- Function: pulls the free ends of a hinged pipe clamp together, and swings aside on its pin to let the clamp open.
- Datum: the pivot pin's axis. The pin is a 2.5 mm m6 dowel fixed in a fork; the bolt turns freely on it through 195°.
- Fork: 5.4 mm wide at its narrowest. Its floor is 4.1 mm from the pivot, with 0.8 mm corner radii.
- Nut: M5 x 0.8, 8.5 mm long, on a loose washer 0.8 mm thick with a 5.2 mm bore.
- The washer's seat is 18.5 mm from the pivot with the clamp empty, 22 mm on a closed joint and up to 35.2 mm as the bolt swings in with the clamp still open. At least 4 mm of thread must then be in the nut.
- Nothing may reach beyond 43 mm from the pivot.
- Tension 1,000 N; 0 to 150 °C; must not rust indoors.
- Yearly need: 50,000.

Length comes first. The farthest seat, the washer and 4 mm of thread add up to 40 mm. The bolt is 41 mm long with a 0.4 mm tip chamfer, which leaves 4.6 mm of thread in the nut and stays inside the 43 mm limit.

The bolt is cold headed from 23MnB4 wire, which forms the head without cutting it from bar. The head is a 7.5 mm ball trimmed to two flats 5 mm apart. Its 3.75 mm radius swings clear of the fork's floor at 4.1 mm, and the flats leave 0.4 mm of side play. A 2.7 mm cross hole turns freely on the pin and leaves 2.4 mm of metal on each side at mid-width and 1.4 mm at the flats.

The thread starts 7 mm from the pivot, above a plain 4.4 mm neck that keeps the rolling blank's diameter. At 1,000 N the M5 thread carries 1,000 / 14.2 = 70 MPa, low for steel tempered to class 8.8. Nickel plating keeps off rust.

The part in OpenSCAD (millimetres):

```openscad
// Swing bolt.

$fn = 96;

PIVOT_D = 2.7;  // cross hole in the eye
THREAD_D = 5;
BOLT_L = 41;  // pivot to tip
TIP_CHAMFER = 0.4;
EYE_D = 7.5;
EYE_W = 5;
NECK_D = 4.4;  // the blank of the rolled thread, which is 6g after plating
NECK_L = 7;
eps = 0.1;

// A headed ball, trimmed to two flats
module eye() {
    intersection() {
        sphere(d = EYE_D);
        cube([2 * EYE_D, EYE_W, 2 * EYE_D], center = true);
    }
}

// Neck and thread, with the chamfered tip
module shank() {
    rotate_extrude()
        polygon([
            [0, 0],
            [NECK_D / 2, 0],
            [NECK_D / 2, NECK_L],
            [THREAD_D / 2, NECK_L],
            [THREAD_D / 2, BOLT_L - TIP_CHAMFER],
            [THREAD_D / 2 - TIP_CHAMFER, BOLT_L],
            [0, BOLT_L]
        ]);
}

difference() {
    union() {
        eye();
        shank();
    }
    rotate([90, 0, 0])
        cylinder(d = PIVOT_D, h = EYE_W + 2 * eps, center = true);
}
```
